A small slotted wooden plate inside a glazed instrument case is set by hand and then clamped. Design the screw that clamps it. Datum: the plate's front face, on the screw's axis.

- The plate is 4 mm thick and its slot 3.6 mm wide.
- Behind it lie 1 mm of card and then an M3 × 0.5 threaded insert, 6 mm long, which ends flush with the rear of the case, against the room's wall.
- The plate must come free within one turn and be held by finger force alone.
- The slot's ends stop against the screw.
- A pane lies 23 mm in front. A thin pointer passes 7.6 mm to the left of the axis.
- It is in plain view, among polished brass fittings. Dry room; 300 a year.

Turned in one piece from free-cutting brass C360 and polished, the knob needs no separate screw and no tool to work it.

The shank is 3 mm across and 10 long. Plate, card and insert add up to 11, so it stops 1 mm short of the room's wall. The thread covers its last 7 mm, of which 5 engage the insert. The first 3 mm stay plain, along most of the slot's depth.

A collar 7 mm across and 1 thick bridges the 3.6 mm slot, with 1.7 mm of bearing on each side. Half a turn backs it off by 0.25 mm, enough to free the plate.

The grip is an 8 mm ball on a 4 mm neck, 11 mm tall in all. That leaves 12 mm to the pane and 3.6 mm to the passing pointer. The neck gives the fingertips room behind the ball.

CAD program (CadQuery, mm):

```python
"""Knob."""

import cadquery as cq

KNOB_D, KNOB_RISE, COLLAR_D, COLLAR_T, NECK_D = 8, 7, 7, 1, 4
SHANK_D = 3
SHANK_LENGTH = 10

shank = cq.Workplane("XY").circle(SHANK_D / 2).extrude(-SHANK_LENGTH)
collar = cq.Workplane("XY").circle(COLLAR_D / 2).extrude(COLLAR_T)
neck = cq.Workplane("XY").circle(NECK_D / 2).extrude(KNOB_RISE)
ball = cq.Workplane("XY", origin=(0, 0, KNOB_RISE)).sphere(KNOB_D / 2)

result = shank.union(collar).union(neck).union(ball)
```
